A robot's trays, screen and head hang on one upright steel tube. Its foot is bolted to a lower deck; about 140 mm higher it passes through a second deck, which must steady it. This part makes that second joint and stays on the tube.

Positions are from the tube's centre, x across and y aft:

- tube: 60 × 40 mm, corner radius 5 mm, mild steel, 2.5 mm wall
- upper deck: 3 mm steel, opening 62 × 42 mm, four 5.5 mm holes at x ±42, y ±18, screws put in from above
- the part lies against the deck's underside
- an access opening in the deck begins at y 40 and must stay free
- load: about 900 N sideways, from a hand on the top tray, full trays and a push together
- dry indoor use, 1,000 a year

The joint has to pass 900 N from the tube into thin sheet, so I weld a ring to the tube and screw the deck down on it. Mild steel welds to the tube without trouble, and a laser cuts the whole outline.

The ring is 104 × 60 mm and 6 mm thick. Its hole leaves 0.2 mm round the tube, enough to slide it into place and still close for a fillet. The deck's opening clears the tube by only 1 mm, so the weld belongs on the lower face and the upper one stays flat.

Four M5 threads match the deck's holes. Each takes about 230 N in shear, and 6 mm of steel gives 7.5 turns. The rear edge ends at y 30, 10 mm short of the access opening. The ring is powder coated together with the column.

CAD program (FreeCAD, mm):

```python
"""Column collar. The tube's centre lies at x = 0, y = -108; z = 0 is the lower face, and the deck lies on the upper one."""

import FreeCAD as App
import Part
from FreeCAD import Vector

SIDES = (-1, 1)
COLUMN_Y = -108
TUBE_W = 60
TUBE_D = 40
TUBE_R = 5
COLLAR_W, COLLAR_L, COLLAR_T = 104, 60, 6
COLLAR_HOLES = [(a * 42, COLUMN_Y + b * 18) for a in SIDES for b in SIDES]


def pad(w, h, t, r, at=(0, 0)):
    box = Part.makeBox(w, h, t, Vector(at[0] - w / 2, at[1] - h / 2, 0))
    corners = [e for e in box.Edges if e.BoundBox.XLength < 0.01 and e.BoundBox.YLength < 0.01]
    return box.makeFillet(r, corners)


collar = pad(COLLAR_W, COLLAR_L, COLLAR_T, 8, (0, COLUMN_Y))
collar = collar.cut(pad(TUBE_W + 0.4, TUBE_D + 0.4, COLLAR_T, TUBE_R, (0, COLUMN_Y)))
for x, y in COLLAR_HOLES:
    collar = collar.cut(Part.makeCylinder(5 / 2, COLLAR_T + 2, Vector(x, y, -1)))

result = collar
Part.show(result)
```
